- The contact blade onto which one pole of a plug-on breaker is pushed: 125 A continuous.
- Datum: its M6 screw, on the top face of an aluminium strap, 24 mm wide, that brings the current. X points toward the breaker's middle, z to the front.
- The breaker's spring clip grips an upright blade, 2.5 mm thick and 19 mm wide, centred at x = 23.8 and reaching z = 22. The other pole's blade is 25.4 mm further on.
- The breaker's underside rests at z = 2.5, and nothing but the blade and the screw may stand above that.
- It hooks in 66.5 mm below the screw and swings down onto the blades.
- An insulating ridge runs along x, 9.8 mm below the screw.
- In a 22 kA fault, peaking near 48 kA, the two blades repel with up to 18.4 kN per metre.
- 20,000 a year.

Foot and blade are one L of 2.5 mm copper, so there is no joint between screw and clip. Copper carries the current in the small section that the clip allows: 19 x 2.5 = 47.5 mm², or 125 / 47.5 = 2.6 A/mm². At the screw hole less is left, but there the strap beneath shares the current. At 20,000 a year a progressive die pierces, trims and bends it. Tin protects the contact faces.

The foot's thickness brings it exactly level with the breaker's underside. It is 19 mm wide, like the blade, so its edge lies 0.3 mm from the ridge and cannot turn as the screw is tightened.

The blade's top corners have a 4 mm radius, to lead in the clip as the breaker swings down.

In a fault the blade's free 19.5 mm takes up to 18.4 x 19.5 = 360 N. With no help from the clip, the bend would see 360 x 9.75 / (19 x 2.5² / 6) = 177 MPa. Annealed copper would give way, so it needs a half-hard temper. The 2.5 mm inside radius suits that.

The model, in CadQuery:

```python
"""Stab. About its bolt, but with x pointing away from the breaker's middle; the blade stands at the pole's centre."""

import cadquery as cq

M6_CLEAR = 6.6
JAW_X = 36.5
JAW_L = 19
STRAP_W = 24
STRAP_END = JAW_L / 2
STAB_T = 2.5
STAB_RISE = 22
POLE = 25.4

blade = POLE / 2 - JAW_X
outside = blade - STAB_T / 2
inside = blade + STAB_T / 2

stab = (
    cq.Workplane("XZ")
    .polyline([
        (STRAP_W / 2, 0),
        (outside, 0),
        (outside, STAB_RISE),
        (inside, STAB_RISE),
        (inside, STAB_T),
        (STRAP_W / 2, STAB_T),
    ])
    .close()
    .extrude(STRAP_END, both=True)
)

# The bend: inner radius STAB_T, outer radius one thickness more
stab = stab.edges("|Y").edges("<X").edges("<Z").fillet(2 * STAB_T)
stab = stab.edges(cq.selectors.NearestToPointSelector((inside, 0, STAB_T))).fillet(STAB_T)

# Rounded top corners of the blade
stab = stab.edges("|X and >Z").fillet(4)

# Bolt hole
stab = stab.cut(cq.Workplane("XY").circle(M6_CLEAR / 2).extrude(STAB_RISE, both=True))

result = stab
```
